Dust and crate debris must not follow the rod into our spring cylinder and reach its bronze bush. The rod is hard chromed, 40 mm in diameter, and slides 291 mm at up to 0.42 m/s. There is no oil pressure to seal, and the cylinder breathes through other holes. Around the rod is a smooth bore of 66 mm with a flat floor, level with the bush's end. Spanner flats on the rod come down to 14 mm above that floor and must not reach the wiper. It should go in by hand, without screws or a retaining ring. One per robot, 400 a year.

With no pressure to hold, a flat rubber ring is enough; a moulded lip seal would bring nothing here. NBR stands the trace of grease on the rod and can be blanked from sheet on a steel-rule die.

The hole is 39 mm, so the rubber presses on the 40 mm rod all round and wipes it in both directions. The outside is 67 mm for the 66 mm bore: that grip keeps the ring on its floor without any fastener. A thickness of 4 mm makes it stiff enough not to fold over with the rod, and leaves 10 mm to the spanner flats.

The model, in FreeCAD:

```python
"""Rod wiper."""

import FreeCAD as App
import Part
from FreeCAD import Vector

PISTON_ROD_D = 40
WIPER_D = 66
thick = 4

wiper = Part.makeCylinder(WIPER_D / 2 + 0.5, thick)
hole = Part.makeCylinder((PISTON_ROD_D - 1) / 2, thick + 2, Vector(0, 0, -1))

result = wiper.cut(hole)
Part.show(result)
```
